- Bottom of a robot's neck. It ties two upright side plates to the shaft that pans the neck.
- Datum: the pan axis, at the top of the shaft's flange.
- Shaft: 26 mm flange with four M3 threads on a 19.56 mm circle, at 45° to the neck; a 12.4 mm spigot rises 2 mm.
- Side plates: ABS, inner faces at x = ±16.4, 6.35 mm thick and 50.8 mm wide. Each has two slots, 10.2 mm long and 6.55 mm high, centred at y = ±13, and a 3.4 mm hole between them, all 3.2 mm up.
- One side carries the tilt servo: 1 N m at stall. It stays on for good; the other must come off for service.
- A hand on the head can put 2.9 N m through the sides.
- Yearly need: 20.

The floor has to pass a turning moment from upright plates into a flat flange, and a screw in each edge can't do that alone. So it has tabs: two a side, 10 mm wide, which fill the slots of the side plates.

With the tabs 26 mm apart, 2.9 N m puts about 110 N on each if one side takes it all. That is 1.7 MPa of shear in a 10 × 6.35 mm section.

It is laser cut from 6.35 mm ABS, which fits the slots with 0.2 mm of play. ABS also takes solvent cement, so the servo's side can be bonded along edge and tabs. The other side is held only by its tabs and one M3 screw, in a thread tapped into the floor's edge.

A 12.7 mm hole centres the floor on the spigot, and four 3.4 mm holes take the flange screws. The edge threads run between these and break into the central hole, which leaves about 10 mm of thread.

The part in CadQuery (millimetres):

```python
"""Neck floor."""

import math
import cadquery as cq

CELL = 38.1
BORE = 12.7
RING = 19.56
CORNER = 13.47
NEAR = CELL / 2 - CORNER
THICK = 6.35
M3 = 3
CLEAR = 3.4
SERVO_UP = 10
SERVO_EAR_T = 2.5
SERVO_COLLAR_H = 1.6
SPLINE_H = 3.8
SPLINE_TOP = SERVO_UP + SERVO_COLLAR_H + SPLINE_H
NECK_L = 50.8
TAB_W = 10
TAB_Y = 13
CHEEK_X = CELL - NEAR
CHEEK_IN = CHEEK_X - THICK / 2
NECK_HALF = CHEEK_IN - SPLINE_TOP + SERVO_EAR_T  # from the pan axis to the side plates' inner faces


def polar(r, angle):
    return r * math.cos(math.radians(angle)), r * math.sin(math.radians(angle))


FLANGE_HOLES = [polar(RING / 2, 45 + 90 * k) for k in range(4)]

floor = (
    cq.Workplane("XY")
    .rect(2 * NECK_HALF, NECK_L - 2)
    .extrude(THICK)
    .rarray(1, 2 * TAB_Y, 1, 2)
    .rect(2 * (NECK_HALF + THICK), TAB_W)
    .extrude(THICK)
    .faces(">Z")
    .workplane(origin=(0, 0, 0))
    .hole(BORE)
    .pushPoints(FLANGE_HOLES)
    .hole(CLEAR)
)
screws = (
    cq.Workplane("YZ", origin=(0, 0, THICK / 2))
    .circle(M3 / 2)
    .extrude(NECK_HALF, both=True)
)

result = floor.cut(screws)
```
